Background: this is the whole frame of a 71 g racing quadcopter, 5,000 a year. Datum: centre of the top face, X forward, Y left.

- Four motors at (±37.1, ±37.1), each on four M2 screws from below, on a 9 mm circle along X and Y. A 3.2 mm clip turns below each motor's middle.
- Circuit boards on four M2 screws at (±8, ±8), which must stand tight in the frame by themselves.
- M2 canopy fixings 18.4 mm out on both axes, front, rear and sides.
- A 5 mm wide battery strap passes down at Y ±6.2. A capacitor, 4 x 7 mm, lies across at X -6.5.
- Each motor lifts up to 0.9 N; gate strikes come from the side.
- Motor leads are tied along the frame.
- Clubs buy spares, so it must be cheap. The shop cannot cut carbon or glass fibre.

With fibre laminates ruled out, I route 3 mm phenolic: cheap, light, insulating, and no tooling. Diagonal arms 2.2 mm wide run to the motors. Full thrust gives 0.9 x 37 / 3.3 = 10 MPa at their roots. Sideways they would be weak alone, so 1.3 mm braces join the motors and turn a gate strike into mostly push and pull. Spokes tie the braces to the centre and carry the canopy holes in 4.8 mm eyes.

Motor and canopy holes are 2.2 mm, for clearance. The four board holes are tapped M2, so their screws lock against the plate. A 4 mm hole under each motor clears the clip. Two 7 x 1.8 mm slots take the strap, and of the two 4.4 x 9 mm hatches the rear one houses the capacitor. Inner corners are rounded, which suits the cutter and spares the brittle sheet. A hard landing on one motor, about 9 N, still breaks an arm.

The part in CadQuery (millimetres):

```python
"""Plate."""

import math
import cadquery as cq

M2 = 2
M2_CLEAR = 2.2
WHEELBASE = 105
MOTOR_XY = WHEELBASE / 2 / math.sqrt(2)
PLATE_T = 3
ARM_W, BRACE_W, SPOKE_W, NECK_W = 2.2, 1.3, 1.2, 2
BRACE_MID, BRACE_END = 36.2, 38  # centre line of a brace at its spoke and at the motors
KNUCKLE_R, KNUCKLE_H = 3, 0.4  # the swelling where a spoke meets its brace
CENTRE_W, CENTRE_BLEND = 21.4, 2.5
PAD_W, PAD_BLEND, CLIP_RELIEF_D = 4.4, 1.5, 4
EYE_D, CORNER_R = 4.8, 0.9
MOTOR_PCD = 9  # 11xx motor standard: four M2 on a 9 mm circle
STACK_PITCH = 16  # 16 x 16 mm M2 stack standard
POST_R = 26 / math.sqrt(2)  # 26 mm whoop canopy standard, turned by 45 degrees
HATCH_X, HATCH_L, HATCH_W = 6.5, 4.4, 9  # two lightening hatches
STRAP_SLOT_Y, STRAP_SLOT_L, STRAP_SLOT_W = 6.2, 7, 1.8


def is_corner(edge):
    """Whether the outline really turns at an upright edge, unlike where a lobe runs into its straight sides."""
    at = edge.Center()
    from_motor = math.hypot(abs(at.x) - MOTOR_XY, abs(at.y) - MOTOR_XY)
    return abs(from_motor - math.hypot(MOTOR_PCD / 2, PAD_W / 2)) > 0.1


def plate_outline():
    edge = BRACE_W / 2
    side = [(BRACE_END + edge, -MOTOR_XY), (BRACE_MID + edge, 0), (BRACE_END + edge, MOTOR_XY)]
    turns = [(1, 0), (0, 1), (-1, 0), (0, -1)]
    return (
        cq.Workplane("XY")
        .polyline([(c * x - s * y, s * x + c * y) for c, s in turns for x, y in side])
        .close()
        .extrude(-PLATE_T)
        .rarray(2 * MOTOR_XY, 2 * MOTOR_XY, 2, 2)
        .slot2D(MOTOR_PCD + PAD_W, PAD_W)
        .extrude(-PLATE_T)
        .rarray(2 * MOTOR_XY, 2 * MOTOR_XY, 2, 2)
        .slot2D(MOTOR_PCD + PAD_W, PAD_W, 90)
        .extrude(-PLATE_T)
        .polarArray(BRACE_MID + edge + KNUCKLE_H - KNUCKLE_R, 0, 360, 4)
        .circle(KNUCKLE_R)
        .extrude(-PLATE_T)
        .edges("|Z")
        .filter(is_corner)
        .fillet(PAD_BLEND)
    )


def plate_window():
    """One of the eight bays between an arm, a spoke and a brace."""
    inner, arm, lobe = BRACE_W / 2, ARM_W / math.sqrt(2), MOTOR_XY - MOTOR_PCD / 2
    brace_at_lobe = BRACE_MID + (BRACE_END - BRACE_MID) * lobe / MOTOR_XY - inner
    arm_at_lobe = (MOTOR_XY + lobe) / 2
    return (
        cq.Workplane("XY")
        .polyline([
            (CENTRE_W / 2, NECK_W / 2),
            (POST_R, NECK_W / 2),
            (POST_R, SPOKE_W / 2),
            (BRACE_MID - inner, SPOKE_W / 2),
            (brace_at_lobe, lobe),
            (arm_at_lobe + arm / 2, arm_at_lobe - arm / 2),
            (CENTRE_W / 2, CENTRE_W / 2 - arm),
        ])
        .close()
        .extrude(-PLATE_T)
        .moveTo(POST_R, 0)
        .circle(EYE_D / 2)
        .moveTo(MOTOR_XY, lobe)
        .circle(PAD_W / 2)
        .cutBlind(-PLATE_T)
        # both sides of the eye, and the foot of the brace
        .edges("|Z")
        .filter(lambda e: e.Center().y < EYE_D and e.Center().x > CENTRE_W / 2 + 0.1)
        .fillet(PAD_BLEND)
        # the centre
        .edges("|Z and <X")
        .fillet(CENTRE_BLEND)
        # the motor pad
        .edges("|Z")
        .filter(lambda e: e.Center().y > CENTRE_W)
        .fillet(CORNER_R)
    )


POST_PLACES = [(0, -POST_R), (0, POST_R), (-POST_R, 0)]
STACK_PLACES = [(x * STACK_PITCH / 2, y * STACK_PITCH / 2) for x in (-1, 1) for y in (-1, 1)]
MOTOR_PLACES = [(x * MOTOR_XY, y * MOTOR_XY) for x in (-1, 1) for y in (-1, 1)]
LOBE_PLACES = [(MOTOR_PCD / 2, 0), (0, MOTOR_PCD / 2), (-MOTOR_PCD / 2, 0), (0, -MOTOR_PCD / 2)]
MOTOR_SCREW_PLACES = [(x + u, y + v) for x, y in MOTOR_PLACES for u, v in LOBE_PLACES]
PLATE_HOLES = [*MOTOR_SCREW_PLACES, *POST_PLACES, (POST_R, 0)]

plate = plate_outline()
bays = plate_window().mirror("XZ", union=True)
for turn in (0, 90, 180, 270):
    plate = plate.cut(bays.rotate((0, 0, 0), (0, 0, 1), turn))

hatches = (
    cq.Workplane("XY")
    .rarray(2 * HATCH_X, 1, 2, 1)
    .rect(HATCH_L, HATCH_W)
    .extrude(-PLATE_T)
    .edges("|Z")
    .fillet(CORNER_R)
)

result = (
    plate.cut(hatches)
    .rarray(1, 2 * STRAP_SLOT_Y, 1, 2)
    .slot2D(STRAP_SLOT_L, STRAP_SLOT_W)
    .cutBlind(-PLATE_T)
    .pushPoints(PLATE_HOLES)
    .hole(M2_CLEAR)
    .pushPoints(MOTOR_PLACES)
    .hole(CLIP_RELIEF_D)
    .pushPoints(STACK_PLACES)  # tapped, so that the stack screws are drawn tight against the plate
    .hole(M2)
)
```
